- Joins a suction hose to 3 mm stainless sheet on a street sweeper: one stub on the suction mouth, one under the air chamber.
- Hose: bore 150 mm. Its end cuff is 30 mm long with a bore of 147 mm, and is stretched on. The hose itself laps another 13 mm past the cuff, toward the stub's free end. A band clamp 12 mm wide lies over that joint.
- The stub stands square on the sheet, whose hole will be cut to the stub's bore.
- Carries 0.6 m³/s of air with wet grit, leaves and cans 66 mm across, at up to 2.5 kPa of suction. The mouth rises and falls, so the hose tugs at it.
- 400 a year.

Wet grit scours paint off, so the stub is stainless 304, which also welds to the stainless sheet. It is a plain ring sawn from 150 x 2 mm tube.

The outside is 150 mm: the hose slides on, and the 147 mm cuff grips by its stretch. The 2 mm wall leaves a bore of 146 mm. With the sheet's hole cut to the same size, no step is left at the sheet to catch leaves. One is left at the free end, where the wall stands 2 mm inside the hose's bore. On the mouth the air leaves over that edge, but under the chamber it runs against it, and the part as drawn has it square. Before welding, the free end must get a 1.5 mm bevel at 45 degrees inside, which leaves an edge of 0.5 mm. The air runs at 0.6 / 0.0167 = 36 m/s.

The length adds up from the joint: 13 mm of hose, 30 mm of cuff and 12 mm free beside the sheet for the weld, 55 mm in all. The clamp then has steel under its whole width. I add no bead at the end; the clamp and the stretched cuff hold the hose.

The part in FreeCAD (millimetres):

```python
"""Hose stub."""

import FreeCAD as App
import Part
from FreeCAD import Vector

HOSE_D = 150
STUB = 55
STUB_BORE = HOSE_D - 4
inside = STUB_BORE
outside = HOSE_D
height = STUB

result = Part.makeCylinder(outside / 2, height).cut(Part.makeCylinder(inside / 2, height))
Part.show(result)
```
